An outdoor tree trunk of foam shells hangs on a steel mast. This part ties the shells to the mast near the top, at two heights.

- Datum: the trunk's centre line, seen from above; "behind" is away from the visitors.
- Mast: upright tube, 76.1 mm in diameter, axis 92 mm behind the datum.
- Shells: round hollow, 268 mm in diameter, centred 6 mm to the left of the datum. They're closed round the part in halves, and their position scatters by a few millimetres.
- A lifting lug, 8 mm thick, passes the upper place. It runs from the front of the mast to 22 mm in front of the datum.
- Load: about 40 N sideways in a 25 m/s gust, and about 30 N of shell weight.
- Rain gets in.
- Yearly need: 40.

A welded mast and moulded foam won't meet within a millimetre, so the plate stops short of the shells. Its rim has a radius of 130 mm in a hollow of 134 mm, and the 4 mm gap is filled with adhesive.

The shape is a horseshoe, laser-cut from 3 mm S235. A band 22 mm wide follows the hollow round the front and leaves the middle open, so the lifting lug passes. Toward the back the band widens into two solid ends, from 67 mm behind the datum. They're saddled on the flanks of the mast, cut 0.2 mm over its diameter, and welded there. The 56 mm mouth between them is narrower than the mast, so the plate is slid down from the top and can't come off sideways.

With some 50 N on it, 3 mm is ample. It is galvanised with the frame.

The part in CadQuery (millimetres):

```python
"""Upper former."""

import math

import cadquery as cq

MAST_Y = 92
MAST_D = 76.1
FORMERS = {"lower": (330, 740, 1150), "upper": (1820, 2230)}  # heights of the plates that carry the trunk's shells
FORMER_T, FORMER_W, FORMER_CHORD, FORMER_MOUTH, SADDLE_PLAY = 3, 22, 67, 56, 0.2
BOND_GAP = 4
ROOM = [(0, -46, 376), (260, -24, 312), (1240, -24, 312), (1700, -15, 294), (1790, -6, 268), (2300, -6, 268), (2550, -1, 252)]  # the trunk's hollow, in rows of height, centre x and diameter; the wall is 20 to 70 thick


def room_at(z):
    """Centre x and radius of the trunk's hollow."""
    low, high = next(pair for pair in zip(ROOM, ROOM[1:]) if z <= pair[1][0])
    _, x, d = (a + (b - a) * (z - low[0]) / (high[0] - low[0]) for a, b in zip(low, high))
    return x, d / 2


size = "upper"

x, r = room_at(FORMERS[size][0])
inner_r = r - BOND_GAP - FORMER_W
half_chord = math.sqrt(inner_r**2 - FORMER_CHORD**2)

plate = (
    cq.Workplane("XY")
    .moveTo(x, 0)
    .circle(r - BOND_GAP)
    .extrude(FORMER_T)
    .moveTo(0, MAST_Y)
    .circle((MAST_D + SADDLE_PLAY) / 2)
    .cutThruAll()
    .moveTo(0, MAST_Y)
    .rect(FORMER_MOUTH, 2 * MAST_Y)
    .cutThruAll()
    .moveTo(x - half_chord, FORMER_CHORD)
    .threePointArc((x, -inner_r), (x + half_chord, FORMER_CHORD))
    .close()
    .cutThruAll()
)

result = plate
```
